- Top half of a six-rotor drone's hull. It roofs battery and electronics, and carries a lid and a receiver box.
- Datum: hull centre at arm height, which is the joint with the lower half. Nose at -y.
- Lower half: outline 268 x 386 mm, with six stubs 60° apart from +x. Its lip stands 4 mm up, 2.2 mm inside the outline.
- Arm sockets: 39.7 mm round. Stubs end at 280 mm and are 44 mm across for a binding band.
- A battery tray, 165 x 208 mm, enters from above.
- Lid: foam seal on a flat face at z 44; hinge seats at x ±51, y -164, z 36, each with two M2.5 screws at y -160.5, 8 mm to either side. Its latch turns at y 127 and reaches 26 mm. Turning it must pull the lid down, the tongue's top ending at z 37.5.
- Receiver box: 50 mm wide, seat at z 30, from y 160.5 aft. Two 2.2 mm screws hold it from below at x ±18.5, y 170; midway between them its lead's plug needs a 10 mm hole.
- Each corner socket lifts its stub's end with up to 415 N. Two frames inside the hull carry the side sockets.
- Rain; 500 a year.

Five hundred a year pays for a mould, so the shell is glass-filled nylon, painted outside. The joint at arm height halves every stub, and the piece leaves the mould without side cores there.

- The wall is 2 mm, which leaves 0.2 mm for adhesive at the root of the lower half's lip.
- The hatch is 166 x 276 mm and just passes the tray. A 3 mm rim round it keeps water on the deck from running in.
- The catch is moulded under the deck: a ramp 11 mm long pushes the tongue down, a 0.5 mm ridge holds it, and a lug stops it.
- A web across each corner stub, 208 mm from the centre, steadies the socket 72 mm behind the stub's end.
- Hinges and receiver box sit in flat seats sunk into the sloping hull.
- Inside corners are rounded by 0.5 to 1.5 mm, because sharp ones would raise the stress in filled nylon. The catch's root under the deck and the line where the receiver box's seat stands out of the hull's tail have 0.5 mm, a quarter of the wall. The ramp starts 1 mm under the deck, which leaves its end room for that radius. At the lug's foot a plain radius would hold the tongue's square edge off its stop, so it is sunk 0.6 mm into the tongue's seat. Only the 23° bend behind the ridge stays sharp, because the tongue's other edge lies in it.

The part in CadQuery (millimetres):

```python
"""Upper shell."""

from math import cos, hypot, pi, radians, sin, tan
import cadquery as cq

ARMS = 6
DRAFT = 1
CLEARANCE = {2.2: 2.5, 2.5: 2.9, 3: 3.4, 4: 4.5}
WALL = 2
COVE, CREASE_COVE, RIB_COVE = WALL / 2, 1.5, 0.5  # radii in inside corners: between walls, behind the deck's crease, and at webs, seats and catch
HULL = [  # z, half width, half length, fullness of the plan, shift toward the nose
    (-98, 85, 155, 10, 0), (-92, 91, 162.5, 10.5, 2), (-84, 94, 168.5, 10.5, 4), (-70, 96.5, 173.5, 9, 4), (-55, 99, 178.5, 8, 3.5),
    (-42, 104, 182.5, 7, 3), (-30, 112, 186, 5.8, 2), (-20, 122, 189, 4.7, 1), (-10, 131, 191, 4, 0), (0, 134, 193, 3.8, 0),
    (10, 131, 191, 4, 0), (20, 121, 185, 4.4, 0), (29, 111, 177, 5, 0), (37, 104, 168, 5.8, 0), (44, 98, 158, 6.4, 0)]
DECK = HULL[-1][0]
STUB_ROOT, STUB_SHOULDER, STUB_NECK = (90, 33), (217, 30), (236, 22)  # distance from the centre, radius
STUB_END, STUB_BLEND = 280, 20
HATCH, COAMING = (166, 276, 28), 3  # width, length, corner; height of its rim
RIB, SADDLE = 1.3, 208  # a web across each corner stub carries its socket's tail
HINGE_X = 51
HINGE_Y = -164
HINGE_SEAT = 36
HINGE_W = 22
LEAF_L = 15.5
HINGE_SCREWS = [(-8, 3.5), (8, 3.5)]
TONGUE_W = 7
CAM_Y, CAM_T, CAM_RUN, CAM_RISE = 146, 2, 11, 4.5  # a ramp under the deck draws the lid onto its gasket
DETENT = (1.2, 0.5)
CAM_LUG = 3
TONGUE_Z = DECK - WALL - CAM_RISE
BOX_SEAT = 30
BOX_PEDESTAL = 188
BOX_FOOT = (50, 160.5, 214)
BOX_RIM = (54, 160, 225)
BOX_SCREWS = [(-18.5, 170), (18.5, 170)]
BOX_CABLE = (0, 170)
BOX_WAY = 10
HALF = cq.Workplane("YZ").rect(4 * STUB_END, 4 * STUB_END).extrude(2 * STUB_END)  # all that lies on the +X side


def inside_corners(body, where=lambda point: True, room=False):
    """The edges at which a piece's faces meet in a hollow, chosen by their middles; of the room inside a piece, the edges that leave such corners."""
    shape, found = body.val(), []
    for edge in shape.Edges():
        middle = edge.positionAt(0.5)
        if where(middle):
            faces = edge.ancestors(shape, "Face").Faces()
            if len(faces) == 2:
                across = faces[0].normalAt(middle) - faces[1].normalAt(middle)
                # a step along one normal and against the other ends in material only at a hollow
                if across.Length > 2 * sin(radians(6)) and shape.isInside(middle + across * 0.05) != room:
                    found.append(edge)
    return found


def rounded(width, length, corner, grow=0, at=(0, 0, 0), facing=1):
    """A rounded rectangle, ready to extrude up (1) or down (-1)."""
    sketch = cq.Sketch().rect(width + 2 * grow, length + 2 * grow).vertices().fillet(corner + grow)
    return cq.Workplane(cq.Plane(at, (1, 0, 0), (0, 0, facing))).placeSketch(sketch)


def plan(half_width, half_length, fullness):
    """The hull's outline: a superellipse."""
    turns = [pi / 2 + 2 * pi * i / 40 for i in range(40)]
    reach = [(abs(cos(t)) ** fullness + abs(sin(t)) ** fullness) ** (-1 / fullness) for t in turns]
    points = [cq.Vector(half_width * r * cos(t), half_length * r * sin(t), 0) for t, r in zip(turns, reach)]
    return cq.Wire.assembleEdges([cq.Edge.makeSpline(points, periodic=True, parameters=list(range(41)))])


def hull(side, wall=0):
    """The +X side of the body's upper (1) or lower half (-1) with its three blended stubs; with a wall, the room inside."""
    sections = []
    for i, (z, half_width, half_length, fullness, shift) in enumerate(HULL):
        below, above = HULL[max(i - 1, 0)], HULL[min(i + 1, len(HULL) - 1)]
        across, along = (wall * hypot(1, (above[k] - below[k]) / (above[0] - below[0])) for k in (1, 2))
        sections.append(plan(half_width - across, half_length - along, fullness).moved(cq.Location((0, -shift, z))))
    outline = [(x, r - wall) for x, r in ((STUB_END + wall, STUB_NECK[1]), STUB_NECK, STUB_SHOULDER, STUB_ROOT)]
    profile = (
        cq.Sketch()
        .polygon([(STUB_ROOT[0], 0), (STUB_END + wall, 0), *outline, (STUB_ROOT[0], 0)])
        .vertices(cq.selectors.BoxSelector((STUB_SHOULDER[0] - 1, 1, -1), (STUB_NECK[0] + 1, STUB_ROOT[1], 1)))
        .fillet(8)
    )
    stub = (
        cq.Workplane("XZ").placeSketch(profile).revolve(360, (0, 0, 0), (1, 0, 0))
        .rotate((0, 0, 0), (1, 0, 0), 90 + 90 * side)
    )
    body = cq.Workplane(obj=cq.Solid.makeLoft(sections)).intersect(HALF)
    for k in (-1, 0, 1):
        body = body.union(stub.rotate((0, 0, 0), (0, 0, 1), k * 360 / ARMS))
    flank = max(body.faces().vals(), key=lambda f: f.Area())
    roots = [e for e in flank.Edges() if e.BoundingBox().zlen > 5 and e.Center().x > 20]
    body = body.newObject(roots).fillet(STUB_BLEND + wall)
    return body.intersect(cq.Workplane("XY").rect(4 * STUB_END, 4 * STUB_END).extrude(side * 2 * STUB_END))


def rib(length, depth):
    """A drafted rib that hangs from z = 0 and runs along +X."""
    lean = depth * tan(radians(0.6))
    return cq.Solid.makeLoft(
        [cq.Wire.makePolygon([cq.Vector(-grow, -RIB / 2 - grow, z), cq.Vector(length, -RIB / 2 - grow, z),
                              cq.Vector(length, RIB / 2 + grow, z), cq.Vector(-grow, RIB / 2 + grow, z)], close=True)
         for z, grow in ((0, 0), (-depth, lean))], True)


def saddles(side):
    """The webs across the +X corner stubs of the upper (1) or lower shell (-1)."""
    span = 3 * STUB_ROOT[1]
    web = (
        cq.Workplane(obj=rib(span, span / 2))
        .rotate((0, 0, 0), (0, 0, 1), 90)
        .translate((SADDLE, -span / 2, 0))
        .cut(cq.Workplane("YZ").circle(STUB_NECK[1] - WALL).extrude(STUB_END, both=True))
        .rotate((0, 0, 0), (1, 0, 0), 90 + 90 * side)
    )
    return [web.rotate((0, 0, 0), (0, 0, 1), k * 360 / ARMS) for k in (-1, 1)]


def latch_cam():
    """Seen from the nose: ramp, ridge, the tongue's seat and the lug that stops it."""
    under, half, (run, ridge), relief = DECK - WALL, TONGUE_W / 2, DETENT, RIB_COVE + 0.1
    start, end = -half - run - CAM_RUN, half + 2 * CAM_LUG
    place, high = ((start + end) / 2, CAM_Y, under), 2 * (under - WALL / 2) - TONGUE_Z  # so high, the ramp's line leaves the bar's end WALL / 2 under the deck
    bar = (  # on a strip of the deck, which takes its fillet
        rounded(end - start, CAM_T, RIB_COVE, WALL, place).extrude(WALL / 2)
        .union(rounded(end - start, CAM_T, RIB_COVE, 0, place, -1).extrude(2 * CAM_RISE, taper=DRAFT))
    )
    bar = bar.newObject(inside_corners(bar)).fillet(RIB_COVE)
    points = [(start - CAM_RUN, high + ridge), (-half - run, TONGUE_Z - ridge), (-half, TONGUE_Z),
              (half - 2 * relief, TONGUE_Z), (half - 2 * relief, TONGUE_Z + relief), (half, TONGUE_Z + relief), (half, TONGUE_Z),  # a groove clears the tongue's edge
              (half + 0.05, TONGUE_Z - CAM_LUG), (half + CAM_LUG, TONGUE_Z - CAM_LUG), (half + 4 * CAM_LUG, high + CAM_LUG)]
    profile = (
        cq.Sketch()
        .polygon(points + points[:1])
        .vertices(cq.selectors.BoxSelector((start, TONGUE_Z + relief / 2, -1), (end, TONGUE_Z + 2 * relief, 1)))
        .fillet(RIB_COVE)
    )
    return cq.Workplane("XZ", origin=(0, CAM_Y, 0)).placeSketch(profile).extrude(CAM_T, both=True).intersect(bar)


def form(wall):
    pedestal = (  # under the receiver box
        rounded(BOX_FOOT[0] - 2, 40, 5, -wall, (0, BOX_PEDESTAL - 20, BOX_SEAT - wall), -1)
        .extrude(24 - wall, taper=-3)
        .intersect(HALF)
    )
    seats = [  # of receiver box and hinges
        rounded(BOX_RIM[0] + 1, 60, 1, wall, (0, BOX_RIM[1] + 29.5, BOX_SEAT - wall)).extrude(20, taper=-DRAFT),
        rounded(HINGE_W + 2, 30, 1, wall, (HINGE_X, HINGE_Y + LEAF_L - 14, HINGE_SEAT - wall)).extrude(14, taper=-DRAFT),
    ]
    body = hull(1, wall).union(pedestal)
    if wall:  # the deck's underside
        body = body.cut(cq.Workplane("XY", origin=(0, 0, DECK - wall)).rect(4 * STUB_END, 4 * STUB_END).extrude(10))
        crease = max(body.faces(">Z").edges().vals(), key=lambda e: e.Length())
        body = body.newObject([crease]).fillet(CREASE_COVE)
    for seat in seats:
        body = body.cut(seat.faces("<Z").edges().fillet(RIB_COVE + wall))
    return body


openings = (
    rounded(*HATCH, 0, (0, 0, DECK + COAMING), -1).extrude(COAMING + WALL, taper=-DRAFT)
    .union(
        cq.Workplane("XY", origin=(0, 0, HINGE_SEAT))
        .pushPoints([(s * HINGE_X + x, HINGE_Y + y) for s in (-1, 1) for x, y in HINGE_SCREWS])
        .circle(CLEARANCE[2.5] / 2)
        .extrude(-WALL)
    )
    .union(cq.Workplane("XY", origin=(0, 0, BOX_SEAT)).pushPoints(BOX_SCREWS).circle(CLEARANCE[2.2] / 2).extrude(-WALL))
    .union(cq.Workplane("XY", origin=(0, 0, BOX_SEAT)).pushPoints([BOX_CABLE]).circle(BOX_WAY / 2).extrude(-WALL))
)

coaming = (  # on a strip of the deck, which takes its fillet
    rounded(*HATCH, 2 * WALL, (0, 0, DECK)).extrude(-WALL / 2)
    .union(rounded(*HATCH, WALL, (0, 0, DECK)).extrude(COAMING))
)
coaming = coaming.newObject(inside_corners(coaming)).fillet(COVE)

room = form(WALL)
room = room.newObject(
    inside_corners(room, lambda p: COVE < p.x < HATCH[0] / 2 and p.z > BOX_SEAT - 2 * WALL, room=True)
).fillet(COVE)  # round the seats
for web in saddles(1):
    room = room.cut(web)

part = form(0)
part = part.newObject(
    inside_corners(part, lambda p: p.x < BOX_RIM[0] / 2 and p.y > BOX_RIM[1])
).fillet(RIB_COVE)  # where the receiver box's seat stands out of the tail
part = part.cut(room)
part = part.newObject(inside_corners(part, lambda p: hypot(p.x, p.y) > SADDLE - RIB)).fillet(RIB_COVE)  # at the webs
part = part.mirror("YZ", union=True).union(coaming).cut(openings).union(latch_cam())

result = part
```
